A floor-standing machine of 270 kg, with 5 kg of work in it, rests on four levelling feet. This part joins each foot to a bottom corner of the welded steel tube frame.

- The foot has an M16 stem, 2 mm pitch, and an M16 locknut that tightens from below.
- Datum: the stem's axis. Two 50 mm wide tubes and the corner post lie outside it. Their near faces are 16.5 mm away in one direction and 14.5 mm in the other; at alternate corners the two swap. The undersides are flush. The post is a 50 mm tube too, with a 4 mm wall and an open lower end.
- The stem must pass up between the tubes.
- Nothing may stand out past the frame's outer faces, 66.5 and 64.5 mm from the axis, and the joint to the frame needs room there too.
- On an uneven floor two feet may carry everything: 1,350 N each.
- One part for all corners; 600 a year.

The stem stands beside the tubes, so the plate works as a short bracket. With 1,350 N at 16.5 mm from the tube's face, a section 100 wide and 12 thick sees 1,350 x 16.5 / 2,400 = 9 MPa. The thickness is set by the thread instead: 12 mm gives M16 six turns, and the locknut below takes out the play.

S235 welds to the frame without trouble. The blank is laser cut, 100 x 100 mm with 6 mm corners, and then tapped.

The hole lies 8.5 and 6.5 mm off the plate's middle, so that more of the plate reaches under the tubes. Turned by 90 degrees from corner to corner, the same plate stays 6 to 10 mm inside the frame's outer faces, and that ledge takes the weld along the two horizontal tubes, 56 to 60 mm on each. Under the post there is nothing to weld to at the plate's outer edges: they stop 2 to 6 mm short of its outer walls, below its open end.

The model, in FreeCAD:

```python
"""Foot plate."""

import FreeCAD as App
import Part
from FreeCAD import Vector

HALF = 400  # half the width
BACK = 440  # half the depth of the lower cabinet
SHEET = 1.5
OUT_X, OUT_Y = HALF - SHEET, BACK - SHEET
FOOT_PLATE, FOOT_PLATE_T, FOOT_INSET = 100, 12, 8
FOOT_X = 332
FOOT_Y = 374
FOOT_STEM = 16

middle = Vector(OUT_X - FOOT_INSET - FOOT_PLATE / 2 - FOOT_X, OUT_Y - FOOT_INSET - FOOT_PLATE / 2 - FOOT_Y, 0)
corner = middle - Vector(FOOT_PLATE / 2, FOOT_PLATE / 2, 0)
plate = Part.makeBox(FOOT_PLATE, FOOT_PLATE, FOOT_PLATE_T, corner)
upright = [e for e in plate.Edges if abs(e.CenterOfMass.z - FOOT_PLATE_T / 2) < 1e-6]
plate = plate.makeFillet(6, upright)
hole = Part.makeCylinder(FOOT_STEM / 2, FOOT_PLATE_T + 2, Vector(0, 0, -1))  # M16; the nut below locks the foot

result = plate.cut(hole)
Part.show(result)
```
